A field robot's chassis is a rectangular welded frame. This member closes it at the front and at the rear; one design serves both ends. Positions count from its middle.

- It fits between two side rails, 40 mm square, whose inner faces are 817 mm apart.
- A cover panel is held to its outer face at mid height by M5 screws at ±120, ±276, ±309 and ±395.
- Trays and plates stand on top, on M5 screws at ±85, 12 mm inboard of the centreline.
- At the rear, M8 bolts for a hung-on implement pass through horizontally at mid height, at ±168 and ±247, with nuts inside the chassis.
- The implement presses inward with 5,000 N in bumps, half of it at each pair of bolts.
- Outdoor use, with mud and fertilizer.
- 40 a year.

The bolt pairs are centred 201 mm from the ends, so the rail bends by 2,500 N × 0.201 m = 503 N·m. A 40 × 40 × 2 tube in S235 has a section modulus of about 3,470 mm³, which gives 145 MPa. At the bolt holes, counted as open, it is about 200 MPa, against a yield of 235. It also meets the side rails flush for welding.

It is sawn to 817 mm and drilled in a jig. A 2 mm wall holds only two and a half M5 threads, so the panel and tray points are 7 mm holes, countersunk to 8 mm, for flush rivet nuts. An M8 bolt drawn tight would squash the hollow tube. Its holes are therefore 12.2 mm through both walls and chamfered to 15 mm, so that a crush sleeve can be welded in and dressed flush. The front rail has the same holes and leaves the bolt holes unused, which saves a second jig and a left-over part.

The part in build123d (millimetres):

```python
"""End rail."""

import math
from build123d import *

PLATE10 = 9.53
RIVET_HOLE = 7
RIVET_HEAD = 8
SLEEVE_HOLE = 12.2
SLEEVE_CHAMFER = 15
FRAME_W = 897
BOX_Z = 590
RAIL, TOP_RAIL, TUBE_WALL, POST_H = 40, 20, 2, 122  # the welded frame
CROSS_X, POST_X = 205, (-590, -162, 162, 590)
RAIL_Z = BOX_Z + PLATE10 + RAIL / 2
RAIL_TOP = RAIL_Z + RAIL / 2
TOP_RAIL_Z = RAIL_TOP + POST_H + RAIL / 2
SCREW_LOW_Z, SCREW_HIGH_Z = 650, 775
END_SCREW_Y = {RAIL_Z: (120, 276, 309, 395), SCREW_HIGH_Z: (120, 395)}
HANGER = 20
HANGER_Y = 360
HANGER_SCREWS = (21, 38)
TOOL_RAIL_Y = 322
GRAB_STRAP_X = 112
MOUNT_OFFSET = 12
DRIVER_Y = 310
DRIVER_MOUNT_Y = 60
BAY_MOUNT_Y = 85
POWER_MOUNT = (CROSS_X - MOUNT_OFFSET, 120)
TUBE = 25
IMPLEMENT_X = (642, 970)
IMPLEMENT_TOP = 820
CAGE_Y = 220
CAGE_Z = 248
KNEE_RUN = 102
FRONT_X, REAR_X, SIDE_Y = IMPLEMENT_X[0] + TUBE / 2, IMPLEMENT_X[1] - TUBE / 2, CAGE_Y - TUBE / 2
SILL_Z = CAGE_Z + TUBE / 2
FRAME_Z = IMPLEMENT_TOP - TUBE / 2
HITCH_BOLT = 27
HITCH_Y = [side * (SIDE_Y + k * (TUBE / 2 + HITCH_BOLT)) for side in (-1, 1) for k in (-1, 1)]  # the implement's bolts, a pair on each side of the middle
CHANNEL_Y = (-300, -100, 100, 300)
HOPPER_SCREW_Y = 55
SPREADER_X = 845
SPREADER_Y = 112
FOOT_R = 120
FOOT_ANGLE = math.degrees(math.asin((SIDE_Y - SPREADER_Y) / FOOT_R))
CONTROL_AT = (-222.5, 733)
CONTROL_SCREWS = ((-78, FRAME_Z - CONTROL_AT[1]), (78, FRAME_Z - CONTROL_AT[1]), (-SIDE_Y - CONTROL_AT[0], -66))
Y = Vector(0, 1, 0)
Z = Vector(0, 0, 1)
BOTH = (-1, 1)
CUT = Mode.SUBTRACT


def polar(r, angle, z=0):
    return Vector(r * math.cos(math.radians(angle)), r * math.sin(math.radians(angle)), z)


def corners_of(length, width, z=0):
    return [Vector(i * length / 2, j * width / 2, z) for i in BOTH for j in BOTH]


def rivet_holes(piece):
    for points, out in RIVET_NUTS[piece]:
        with Locations(*[Plane(Vector(p), z_dir=out).location for p in points]):
            CounterSinkHole(RIVET_HOLE / 2, RIVET_HEAD / 2, TUBE_WALL, 90)


def sleeve_holes(points, way, width):
    """Holes through both walls, each with a weld chamfer; the points lie on the tube's axis."""
    with Locations(*[Plane(Vector(p) + way * (side * width / 2), z_dir=way * side).location for p in points for side in BOTH]):
        CounterSinkHole(SLEEVE_HOLE / 2, SLEEVE_CHAMFER / 2, TUBE_WALL, 90)


def prism(sketch, plane, start, end, mode=Mode.ADD):
    extrude(plane.offset(start) * sketch, end - start, dir=plane.z_dir, mode=mode)


def tube(w, h, length, wall=TUBE_WALL, start=0, end=0):
    """A length of hollow section along X, w along Y; start and end are mitres through the axis."""
    with BuildSketch() as section:
        RectangleRounded(w, h, 2 * wall)
        RectangleRounded(w - 2 * wall, h - 2 * wall, wall, mode=CUT)
    prism(section.sketch, Plane.YZ, -length / 2 - w, length / 2 + w)
    for side, mitre in zip(BOTH, (start, end)):
        split(bisect_by=Plane((side * length / 2, 0, 0), z_dir=polar(-side, -mitre)), keep=Keep.TOP)


CROSS_RAIL_TOP = ((BAY_MOUNT_Y, -MOUNT_OFFSET), (POWER_MOUNT[1], MOUNT_OFFSET), (DRIVER_Y - DRIVER_MOUNT_Y, 0), (DRIVER_Y + DRIVER_MOUNT_Y, 0))
RIVET_NUTS = {  # for each tube, rows of places and the way that they face
    "Side rail": [([(side * GRAB_STRAP_X, -RAIL / 2, 0) for side in BOTH], -Y)],
    "End rail": [([(side * x, -RAIL / 2, 0) for x in END_SCREW_Y[RAIL_Z] for side in BOTH], -Y), ([(side * BAY_MOUNT_Y, MOUNT_OFFSET, RAIL / 2) for side in BOTH], Z)],
    "Cross rail": [([(side * x, y, RAIL / 2) for x, y in CROSS_RAIL_TOP for side in BOTH], Z), ([(side * (HANGER_Y + y), 0, -RAIL / 2) for side in BOTH for y in HANGER_SCREWS], -Z)],
    "Top side rail": [([(x, -TOP_RAIL / 2, SCREW_HIGH_Z - TOP_RAIL_Z) for x in POST_X], -Y)],
    "Top end rail": [([(side * x, -TOP_RAIL / 2, SCREW_HIGH_Z - TOP_RAIL_Z) for x in END_SCREW_Y[SCREW_HIGH_Z] for side in BOTH], -Y)],
    "Frame post": [([(SCREW_LOW_Z - RAIL_TOP - POST_H / 2, -TOP_RAIL / 2, 0)], -Y)],
    "Hanger bar": [([(side * TOOL_RAIL_Y, HANGER / 2, 0) for side in BOTH], Y)]}


def hopper_screws_y():
    return [y + side * HOPPER_SCREW_Y for y in CHANNEL_Y for side in BOTH]


KNEE_FOOT = FRONT_X + KNEE_RUN
POST_TOP = IMPLEMENT_TOP - TUBE


def shelf_screws(z=0):
    foot = polar(FOOT_R, FOOT_ANGLE)
    return corners_of(2 * foot.X, 2 * SIDE_Y, z)


def ledge_screws(middle, top):
    """For another tube's holes; this rail does not use them."""
    return [(SPREADER_X + p.X - middle, top, 0) for p in shelf_screws() if p.Y > 0]


RIVET_NUTS |= {
    "Carrier front": [([(y, 0, TUBE / 2) for y in hopper_screws_y()], Z)],
    "Carrier rear": [([(CONTROL_AT[0] + y, -TUBE / 2, 0) for y, _ in CONTROL_SCREWS[:2]], -Y)],
    "Cage sill": [(ledge_screws((REAR_X + KNEE_FOOT) / 2, TUBE / 2), Y)],
    "Cage rear post": [([(CONTROL_AT[1] + CONTROL_SCREWS[2][1] - (POST_TOP + SILL_Z) / 2, -TUBE / 2, 0)], -Y)]}

with BuildPart() as rail:
    tube(RAIL, RAIL, FRAME_W - 2 * RAIL)
    rivet_holes("End rail")
    sleeve_holes([(y, 0, 0) for y in HITCH_Y], Y, RAIL)

result = rail.part
```
